This part sets the preload of the bearing pair in an encoder joint. Two 20 x 32 x 7 mm angular contact bearings stand back to back on a shaft ground to 20.01 mm, their near faces 18 mm apart. A stainless steel sleeve, 28.5 mm in the bore and ground to 18.00 mm, keeps the outer rings apart; this part does the same for the inner rings, whose side faces reach out to about 23.9 mm. A nut on the shaft clamps the inner rings against it. The pair should have about 80 N of preload and takes roughly 8 N for each micrometre that its inner rings are drawn together. There are seven joints in a machine, so 140 are needed a year.

80 N at 8 N/µm asks for 10 µm, so the length is 17.99 mm against the outer sleeve's 18.00. When the nut closes that difference, the preload is there without any setting by feel, but only if the shaft adds none.

A journal of 20.01 mm adds more than the spacer does. It is 10 µm tight in the bearings' 20 mm bores and swells each inner raceway by about 7 µm, or 3.5 µm in radius. At the 25 degree contact angle that acts like 3.5 / tan 25° = 7.5 µm of drawing together at each bearing, 15 µm for the pair. With the spacer's 10 µm that makes 25 µm, and 200 N or more instead of 80 N. So the shaft's designer is asked to have the journal ground to the bearings' measured bores, 0 to 2 µm over, in place of 20.01 mm. That adds 24 N at most, and the spacer keeps its full 10 µm.

A difference this small cannot be left to the lathe. The ring is turned, then ground to length on both faces. It is stainless 303, so it grows with temperature like its stainless mate and the difference stays.

The bore is 20.1 mm, which slides over a journal ground to the bearings' bores with 0.05 mm all round; the shaft centres the bearings, not the spacer. The outside is 23.5 mm. That keeps it on the inner rings' faces and 2.5 mm clear of the outer sleeve, which turns against it.

The part in build123d (millimetres):

```python
"""Cartridge inner spacer. Ground shorter than the outer one: the nut closes the difference and preloads the back-to-back pair with about 80 N, on a journal that does not swell the inner rings."""

from build123d import *

class Sizes:
    def __init__(self, **sizes):
        self.__dict__.update(sizes)


CARTRIDGE = Sizes(od=44, body=46, length=43, shoulder=29, bearing=(20, 32, 7), span=32, preload=0.01, seal=(22, 28, 4), hinge_spigot=11, swivel_spigot=24, collar=5, bore=12.5, thread=17, nut=(28, 5), disc_z=38, disc=(15, 30), pcd=38, head_r=11.5, key=4, key_play=0.04, key_r=18.5)


def polygon(points, plane=Plane.XY):
    with BuildSketch(plane) as shape:
        with BuildLine():
            Polyline(*points, close=True)
        make_face()
    return shape.sketch


def section(points, lead_in=0.5):
    """Half the section of a turned piece from (diameter, z) corners, anticlockwise; outer corners get a lead-in chamfer."""
    spots, edge = [Vector(d / 2, z) for d, z in points], []
    for before, here, after in zip(spots[-1:] + spots, spots, spots[1:] + spots[:1]):
        back, on = before - here, after - here
        size = min(lead_in, back.length / 4, on.length / 4)
        if here.X and size >= 0.25 and abs(back.dot(on)) < 1e-6 and on.cross(back).Z > 0:
            edge += [here + back.normalized() * size, here + on.normalized() * size]
        else:
            edge.append(here)
    return polygon([(p.X, p.Y) for p in edge], Plane.XZ)


def ring(bore, outside, z0, z1):
    return [(bore, z0), (outside, z0), (outside, z1), (bore, z1)]


def turned(points, lead_in=0.5):
    with BuildPart() as blank:
        revolve(section(points, lead_in), Axis.Z)
    return blank.part


stock = 0

d, _, wide = CARTRIDGE.bearing

result = turned(ring(d + 0.1, d + 3.5, -stock, CARTRIDGE.span - 2 * wide - CARTRIDGE.preload + stock), 0)
```
